- Gives a painting robot's rating and safety labels a smooth, replaceable place on the front of its cast body.
- Wall: flat and upright. Four M4 threads, 7 mm deep, lie on a rectangle 102 mm wide and 82 mm high; its centre is the datum.
- Raised pads on the wall leave free height from 98 mm below to 71 mm above the datum.
- Screw heads are 7.6 mm across.
- No load beyond wiping; paint mist and solvents.
- Yearly need: 300.

Labels need a flat surface and nothing more, so this is a plain sheet, laser cut from 2 mm 5052 aluminium, tumbled to take off the burr, and painted.

It measures 118 x 98 mm. That puts 8 mm from each hole's centre to the edges, so a 7.6 mm head sits fully on the sheet, and it stays well inside the free height between the pads. Corners of 8 mm radius leave nothing sharp to catch a cleaning cloth.

The holes are 4.5 mm, which lets all four screws start despite small errors in the threads' positions. An M4 x 8 screw then has 6 mm in the wall and stops short of the thread's end.

The part in build123d (millimetres):

```python
"""Turret plate."""

import math
from dataclasses import dataclass
from build123d import *

CLEARANCE = {3: 3.4, 4: 4.5, 5: 5.5, 6: 6.6, 8: 9, 10: 11, 12: 13.5, 16: 17.5, 20: 22}
DRILL_POINT = 140


@dataclass
class Holes:
    """A pattern of like holes that go into a face."""

    face: Plane
    at: list
    d: float
    depth: float  # of the full diameter
    blind: bool = False
    thread: float = 0
    thread_depth: float = 0
    bore: float = 0  # counterbore
    bore_depth: float = 0
    reamed: bool = False

    def seats(self, lift=0):
        """Where the screws' heads bear: on the counterbore's floor, or lift above the face."""
        return [self.face.location * Pos(x, y, lift - self.bore_depth) for x, y in self.at]


def up(z):
    return Plane.XY.offset(z)


def corners(width, height, about=(0, 0)):
    return [(about[0] + i * width / 2, about[1] + j * height / 2) for i, j in ((-1, -1), (1, -1), (1, 1), (-1, 1))]


def oblong(x0, x1, y0, y1, r=0):
    return [(x0, y0, r), (x1, y0, r), (x1, y1, r), (x0, y1, r)]


def chamfered(profile):
    """The corner points of a half section (r, z[, chamfer])."""
    points = []
    for before, (r, z, *c), after in zip(profile[-1:] + profile[:-1], profile, profile[1:] + profile[:1]):
        for other in (before, after) if c and c[0] else ():
            share = c[0] / math.dist((r, z), other[:2])
            points.append((r + (other[0] - r) * share, z + (other[1] - z) * share))
        if not (c and c[0]):
            points.append((r, z))
    return points


def outline(points, face=Plane.XY):
    """A sketch through the corners (x, y[, radius])."""
    with BuildSketch(face, mode=Mode.PRIVATE) as sketch:
        with BuildLine():
            Polyline([p[:2] for p in points], close=True)
        make_face()
        for x, y, *radius in points:
            if radius and radius[0]:
                fillet(sketch.vertices().sort_by_distance((x, y, 0))[0], radius[0])
    return sketch.sketch


def pad(points, face, amount, mode=Mode.ADD, taper=0):
    extrude(outline(points, face), abs(amount), dir=face.z_dir * math.copysign(1, amount), taper=taper, mode=mode)


def pocket(points, face, depth):
    pad(points, face, -depth, Mode.SUBTRACT)


def round_body(profile):
    return Solid.revolve(Face(Wire.make_polygon([(r, 0, z) for r, z in chamfered(profile)])), 360, Axis.Z)


def turned(profile, face=Plane.XY, at=((0, 0),), mode=Mode.ADD):
    """Revolves a half section about the face's normal, at each of the places."""
    body = round_body(profile)
    add([body.moved(face.location * Pos(x, y)) for x, y in at], mode=mode)


def drill(*patterns):
    for h in patterns:
        steps = [(d / 2, -depth) for d, depth in ((h.bore, h.bore_depth), (h.thread, h.thread_depth)) if d]
        steps += [(h.d / 2, -h.depth)] * (h.depth > h.thread_depth)
        profile, top = [(0, 0)], 0
        for r, z in steps:
            profile += [(r, top), (r, z)]
            top = z
        tip = h.d / 2 / math.tan(math.radians(DRILL_POINT / 2)) * h.blind
        turned(profile + [(0, top - tip)], h.face, h.at, Mode.SUBTRACT)


def flat_piece(points, thickness, *patterns, window=None):
    with BuildPart() as piece:
        pad(points, up(0), thickness)
        if window:
            pocket(window, up(thickness), thickness)
        drill(*(Holes(up(thickness), at, d, thickness) for at, d in patterns))
    return piece.part


TURRET_PLATE = oblong(-59, 59, -49, 49, 8)
TURRET_PLATE_SCREWS = corners(102, 82)

result = flat_piece(TURRET_PLATE, 2, (TURRET_PLATE_SCREWS, CLEARANCE[4]))
```
